At the tip of each of two reaching arms, a finger swings down behind a storage box and pulls it. This block carries the finger's shaft and its motor. Two per robot, 1,000 a year.

Datum: the finger's axis, where it leaves the block's front face. The arm's flat side is 12.5 mm from the axis. Its four M3 screws come through from behind, 12 and 72 mm back from the front, 12 mm above and below the axis. Another arm comes to 88 mm behind the front face. On the side away from the arm, stay within 18 mm of the axis.

The shaft is 11.94 mm thick, with a 15.5 mm collar 16 mm behind the front face. Behind it lies a gearmotor, 15.9 mm in diameter, from 26.5 to 81.5 mm. Each finger pulls up to 165 N, about 70 mm off the axis. It swings 90 degrees between stops, against a 2.5 mm pin at 13.5 mm radius, 45 degrees below level on the side away from the arm. The same block should serve left and right.

The motor should only swing the finger, so the block has to take the pull. A 12 mm bore, 16 mm long, guides the shaft. Behind it the bore opens to 16 mm, and the shaft's collar pulls against that step. The offset load tilts the shaft with 165 × 0.07 = 11.6 N·m, which presses on the ends of the journal with up to about 23 MPa. Aluminium bears that, since the finger isn't swung while it pulls.

Journal and motor pocket are cut in one set-up, which keeps motor and shaft in line. An M4 thread in the side, 38 mm back, takes a screw that clamps the motor.

The block is sawn from 6061 bar: 85 mm long, so it clears the next arm by 3 mm, 25 mm wide and 32 mm high. The width leaves 4.5 mm beside the pocket. The height puts the M3 threads above and below the pocket.

There are two holes for the stop pin, placed symmetrically. The block is turned over for the other arm, and the lower hole gets the pin.

The part in CadQuery (millimetres):

```python
"""Finger block."""

import math
import cadquery as cq

SIDES = (-1, 1)  # near, far
PITCH = {3: 0.5, 4: 0.7, 5: 0.8, 6: 1, 8: 1.25, 10: 1.5, 12: 1.75}  # ISO 261 coarse


def mirrored(points):
    return [(u, s * v) for u, v in points for s in SIDES]


def corners(du, dv, u=0, v=0):
    return [(u + a * du / 2, v + b * dv / 2) for a in SIDES for b in SIDES]


def polar(r, angle, u=0, v=0):
    return u + r * math.cos(math.radians(angle)), v + r * math.sin(math.radians(angle))


FINGER_BLOCK = (85, 25, 32)
FINGER_SCREWS = corners(60, 24, 42, 0)
FINGER_SHAFT = 12
FINGER_JOURNAL = 16
FINGER_POCKET = 16
FINGER_SWING, FINGER_PIN, FINGER_STOP_R, FINGER_STOP_DEPTH = 90, (2.5, 22), 13.5, 15


def blind_tap(plane, d, depth, points):
    """A thread of the given depth, drilled three pitches deeper, against the plane's normal."""
    thread = plane.pushPoints(points).circle(d / 2).extrude(-depth)
    drill = round(d - PITCH[d] + 0.01, 1)
    return thread.union(plane.pushPoints(points).circle(drill / 2).extrude(-(depth + 3 * PITCH[d])))


length, width, height = FINGER_BLOCK

shaft = cq.Workplane("YZ").circle(FINGER_SHAFT / 2).extrude(FINGER_JOURNAL)
pocket = (
    cq.Workplane("YZ", origin=(FINGER_JOURNAL, 0, 0))
    .circle(FINGER_POCKET / 2)
    .extrude(length - FINGER_JOURNAL)
)
screws = blind_tap(cq.Workplane("XZ", origin=(0, -width / 2, 0)), 3, 8, FINGER_SCREWS)
cross_hole = cq.Workplane("XZ").center(38, 0).circle(4 / 2).extrude(-width)
stops = (
    cq.Workplane("YZ")
    .pushPoints(mirrored([polar(FINGER_STOP_R, FINGER_SWING / 2)]))  # the stop pin takes the lower one
    .circle(FINGER_PIN[0] / 2)
    .extrude(FINGER_STOP_DEPTH)
)

housing = (
    cq.Workplane("XY")
    .box(length, width, height, centered=(False, True, True))
    .cut(shaft)
    .cut(pocket)
    .cut(screws)
    .cut(cross_hole)
    .cut(stops)
)

result = housing
```
